A slip clutch guards the gears of each joint in a suction arm, and this hub turns its three steel discs, each 2 mm thick, with up to 4 N m in both directions and little lost motion. It stands on the inner ring (10 x 12.9 mm) of a ball bearing, whose top face is the datum: a fixed plate surrounds the bearing up to 1 mm above it, and the clutch stack, 13 mm high with its 230 N spring and with friction linings of 28 mm bore, must end under a cup floor at 17 mm. The driving shaft comes up through the bearing to 16 mm with a hexagon 8.02 mm across flats, and the hub must also keep it from sliding out; 600 hubs are needed a year.

Lost motion decides the outer shape. A hexagon 24 mm across flats has corners just under the linings' 28 mm bore, so it is about the largest that fits. At 23.97 mm in a 24 mm disc it has only some 0.14° of play either way.

A 30 mm collar carries the stack. Its top is 4 mm above the bearing, which leaves the 13 mm the stack needs, and its underside clears the fixed plate by 1 mm. Below it a 12.6 mm neck touches the inner ring only. The hub ends 0.5 mm short of the cup floor.

The bore is a broached 8 mm hexagon, pressed on the shaft's 8.02, so no play adds there. A radial M4 set screw does no driving; it keeps the shaft from sliding out.

C45 is turned, the outer hexagon milled, the screw hole drilled and the bore broached last.

The model, in build123d:

```python
"""Clutch hub. Heights count from a plane 31 mm above the bearing's top face, which so lies at z = -31."""

from functools import cache
from math import cos, radians, sin
from build123d import *

JOINT_D = 74
LEAD = 0.5                  # lead-in chamfer
KEY_PLAY = 0.03
HUB_AF, HUB_TOP, HUB_COLLAR, HUB_COLLAR_D, HUB_SCREW_Z = 24, -14.5, -27, 30, -21
OUT_BEARING_TOP = -31
OUT_HEX = 8                 # the broached bore, across flats
CUT = Mode.SUBTRACT


def polar(r, angle):
    return r * cos(radians(angle)), r * sin(radians(angle))


def facing(at, way):
    """A place whose z axis points along way."""
    return Plane(origin=at, z_dir=way).location


def on_rim(angle, z, r=JOINT_D / 2):
    return facing((*polar(r, angle), z), (*polar(1, angle), 0))


def spun(profile):
    return Solid.revolve(Face(Wire.make_polygon([(r, 0, z) for r, z in profile])), 360, Axis.Z)


class Turned(BasePartObject):
    """A profile of (radius, height) revolved about z."""

    def __init__(self, profile, mode=Mode.ADD):
        super().__init__(spun(profile), mode=mode)


class Round(Turned):
    """A cylinder or ring between two heights."""

    def __init__(self, d, low, high, bore=0, mode=Mode.ADD):
        super().__init__([(bore / 2, low), (d / 2, low), (d / 2, high), (bore / 2, high)], mode)


def hexagon(across, corner=0):
    with BuildSketch() as shape:
        RegularPolygon(across / 2, 6, major_radius=False)
        if corner:
            fillet(shape.vertices(), corner)
    return shape.sketch


class Hexagon(BasePartObject):
    """A hexagon prism between two heights, with two corners on x."""

    def __init__(self, across, low, high, corner=0, mode=Mode.ADD):
        super().__init__(Solid.extrude(Pos(0, 0, low) * hexagon(across, corner).face(), (0, 0, high - low)), mode=mode)


HUB_PILOT = OUT_HEX - 0.1       # the hole before broaching
HUB_PROFILE = [(HUB_PILOT / 2, HUB_TOP), (HUB_COLLAR_D / 2, HUB_TOP), (HUB_COLLAR_D / 2, HUB_COLLAR - 2), (6.3, HUB_COLLAR - 2), (6.3, OUT_BEARING_TOP),
               (HUB_PILOT / 2 + 0.8, OUT_BEARING_TOP), (HUB_PILOT / 2, OUT_BEARING_TOP + 0.8)]


@cache
def make_clutch_hub():
    """The broached hexagon, pressed on the shaft, carries the torque; the set screw only keeps the shaft up."""
    with BuildPart() as hub:
        Turned(HUB_PROFILE)
        with BuildSketch(Plane.XY.offset(HUB_COLLAR)):
            Circle(HUB_AF)
            add(hexagon(HUB_AF - KEY_PLAY, 1), mode=CUT)
        extrude(amount=HUB_TOP - HUB_COLLAR, mode=CUT)
        chamfer(hub.faces().sort_by(Axis.Z)[-1].outer_wire().edges(), LEAD)
        Hexagon(OUT_HEX, OUT_BEARING_TOP, HUB_TOP, mode=CUT)
        with Locations(on_rim(90, HUB_SCREW_Z, 0)):
            Round(4, 0, HUB_AF, mode=CUT)
    return hub.part


result = make_clutch_hub()
```
